Please design the underside of the straight part of a busbar fitting, 400 a year. Datum: its tap end, on the centre line; x runs along it, y toward the branch.

Side walls stand on it, their feet reaching from 12 to 42 mm each side. Each foot has a groove 4 wide and 3 deep, centred at 17, to be filled with epoxy paste. In a short circuit the feet push outward with up to about 100 N/mm, but at the turn with about 30: 6 bar on bars 100 high, shared by the upper and lower feet.

A 125 wide leg leaves toward +y at x = 265; its conductors and webs, 40 wide, cross your edge there. Another turns off at 90° toward −y at x = 665. Both are welded on. The adjoining trunking is 125 wide, its underside 25 below the walls' feet.

At the tap end a cast block takes two M6 bolts at x = 16, 97 apart. A 3 mm stud enters 3.5 deep at y = 26, 0.5 below the feet. M10 hangers pass at x = 62, 94 apart, where the feet are cut back to 36 mm for the washers and water must also drain.

The thrust at the walls' feet decides the section. Two tongues, 2.5 × 2.5 mm and 34 apart, stand up into the grooves with 0.75 mm each side for the paste. At 100 N/mm, acting 1 mm above the root fillet, a tongue bends with 100 ÷ (2.5²/6) = 96 MPa, within the 170 of 6063-T6. Beside the turn's weld the alloy softens to about 65, but the 30 N/mm there bend a tongue with only 30 ÷ (2.5²/6) = 29 MPa.

Tongues, a 3 mm floor and 3.5 mm lips at the edges all run the full length, so this is an extrusion. The lips reach 22 down beyond the floor, which gives the 25 mm height, and 7 up above it.

The far end is cut at 45° for the turn, with a V-groove 2 deep for the weld. At the branch, the near lip's upper 7 mm is cut away over 118 mm and the near tongue over 40, so that walls and bars can pass. Thirteen 5 mm rivet holes and eight 6.6 mm bolt holes hold the walls down. The hangers get 12 mm holes, which also drain the tray, and the stud a notch 5 wide and 6 deep.

The part in OpenSCAD (millimetres):

```openscad
// Run base.

$fn = 96;

eps = 0.01;

WIDTH = 125;
TAP_LEG = 265;
RUN = 400;
POLES = ["PE", "L1", "L2", "L3", "N"];
BAR_T = 4;
PE_T = 2;
EPOXY = 0.25;  // a seamless coat on each welded conductor,
TAPE_T = 0.125;
TAPE_LAYERS = 2;  // and layers of half-lapped tape over it
FILM = EPOXY + TAPE_LAYERS * 2 * TAPE_T;
STACK_PITCH = BAR_T + 2 * FILM;
STACK = PE_T + (len(POLES) - 1) * STACK_PITCH;
WALL = 3;
LIP_T = 3.5;
LIP_OUT = 22;
LIP_IN = 7;
LIP_R = 1;
COVER_H = WALL + LIP_OUT;
// two tongues lock into the side walls, and take their thrust in a short circuit
TONGUE_W = 2.5;
TONGUE_H = 2.5;
TONGUE_R = 0.5;
TONGUE_OUT = 5;  // from the stack
TONGUE_LINE = STACK / 2 + TONGUE_OUT;
// they drain the trays
DRAIN_D = 12;
DRAIN_BACK = 62;
DRAIN_PITCH = 94;
BASE_NOTCH = [TAP_LEG, -WIDTH / 2];
SEAM_L = 135;
SEAM_DEPTH = 2;  // V-groove under the bead of the elbow's mitre
WEB_T = 8;
OVER_WEBS = STACK + 2 * WEB_T;
RIVET_HOLE = 5;
RIVET_LINE = 30;
BOTH = [-RIVET_LINE, RIVET_LINE];
TAP_RIVETS = [for (x = [-228, -158], y = BOTH) [x, y]];
RUN_FRONT_RIVETS = [for (x = [190, 320]) [x, -RIVET_LINE]];
RUN_BACK_RIVETS = [for (x = [190, 380]) [x, RIVET_LINE]];
FOOT_RIVETS = [for (x = [-88, -7, 102]) [x, -RIVET_LINE]];
BOX_BACK_RIVETS = [for (x = [-120, 95]) [x, RIVET_LINE]];  // on the line of the others, clear of the web
TAP_BOLTS = [for (y = BOTH) [-182, y]];
RUN_BOLTS = [for (x = [160, 270], y = BOTH) [x, y]];
BOX_BACK_BOLTS = [for (x = [-90, 60]) [x, RIVET_LINE]];
BLOCK_L = 32;
BOSS_PITCH = 97;
KEY_Y = 26;
// notch in the end of the cover, under the block
KEYWAY_W = 5;
KEYWAY_L = 6;
M6_CLEAR = 6.6;

LENGTH = TAP_LEG + RUN;

// Points of the plan, with x from the branch's centre line and y toward the branch, as [x, y] of the base.
// The base lies face down, with x from its tap end: its y runs away from the branch, and its z downward in use from the walls' feet.
function on_base(points) = [for (p = points) [p.x + TAP_LEG, -p.y]];

module tongue() {
    // rounded tip
    hull() {
        for (s = [-1, 1])
            translate([s * (TONGUE_W / 2 - TONGUE_R), TONGUE_R - TONGUE_H])
                circle(TONGUE_R);
        translate([-TONGUE_W / 2, -TONGUE_R])
            square([TONGUE_W, TONGUE_R + WALL / 2]);
    }
    // filleted root
    difference() {
        translate([-TONGUE_W / 2 - TONGUE_R, -TONGUE_R])
            square([TONGUE_W + 2 * TONGUE_R, TONGUE_R + WALL / 2]);
        for (s = [-1, 1])
            translate([s * (TONGUE_W / 2 + TONGUE_R), -TONGUE_R])
                circle(TONGUE_R);
    }
}

module cover_section() {
    // rounds the outer and the inner corners
    offset(r = LIP_R) offset(r = -2 * LIP_R) offset(delta = LIP_R) {
        translate([-WIDTH / 2, 0])
            square([WIDTH, WALL]);
        for (y = [-WIDTH / 2, WIDTH / 2 - LIP_T])
            translate([y, -LIP_IN])
                square([LIP_T, COVER_H + LIP_IN]);
    }
    for (y = [-TONGUE_LINE, TONGUE_LINE])
        translate([y, 0])
            tongue();
}

module seam_groove() {
    hull()
        for (x = [-SEAM_L / 2, SEAM_L / 2])
            translate([x, 0, -SEAM_DEPTH])
                cylinder(r1 = 0, r2 = SEAM_DEPTH + eps, h = SEAM_DEPTH + eps);
}

module holes(points, d) {
    for (p = points)
        translate([p.x, p.y, -eps])
            cylinder(d = d, h = WALL + 2 * eps);
}

// The section, cut square at x = 0 and mitred at the far end.
module blank() {
    intersection() {
        translate([-WIDTH, 0, 0])
            rotate([90, 0, 90])
                linear_extrude(LENGTH + 2 * WIDTH)
                    cover_section();
        translate([0, 0, -LIP_IN - 1])
            linear_extrude(COVER_H + LIP_IN + 2)
                polygon([
                    [0, -WIDTH],
                    [LENGTH + WIDTH, -WIDTH],
                    [LENGTH - WIDTH, WIDTH],
                    [0, WIDTH]
                ]);
    }
}

module keyway() {
    translate([0, -KEY_Y, -eps])
        hull()
            for (s = [-1, 1])
                translate([s * (KEYWAY_L - KEYWAY_W / 2), 0, 0])
                    cylinder(d = KEYWAY_W, h = WALL + 2 * eps);
}

module notch() {
    translate([BASE_NOTCH.x, BASE_NOTCH.y, 0]) {
        translate([-(WIDTH - 2 * LIP_T) / 2, -2 * LIP_T, -LIP_IN - eps])
            cube([WIDTH - 2 * LIP_T, 4 * LIP_T, LIP_IN + eps]);
        translate([-OVER_WEBS / 2, -WIDTH / 2, -TONGUE_H - eps])
            cube([OVER_WEBS, WIDTH, TONGUE_H + eps]);
    }
}

rivets = concat(TAP_RIVETS, FOOT_RIVETS, BOX_BACK_RIVETS, RUN_FRONT_RIVETS, RUN_BACK_RIVETS);
bolts = concat(TAP_BOLTS, BOX_BACK_BOLTS, RUN_BOLTS);

difference() {
    blank();
    translate([LENGTH, 0, WALL])
        rotate([0, 0, 135])
            seam_groove();
    holes(on_base(rivets), RIVET_HOLE);
    holes(on_base(bolts), M6_CLEAR);
    keyway();
    holes([for (s = [-1, 1]) [BLOCK_L / 2, s * BOSS_PITCH / 2]], M6_CLEAR);
    holes([for (s = [-1, 1]) [DRAIN_BACK, s * DRAIN_PITCH / 2]], DRAIN_D);
    notch();
}
```
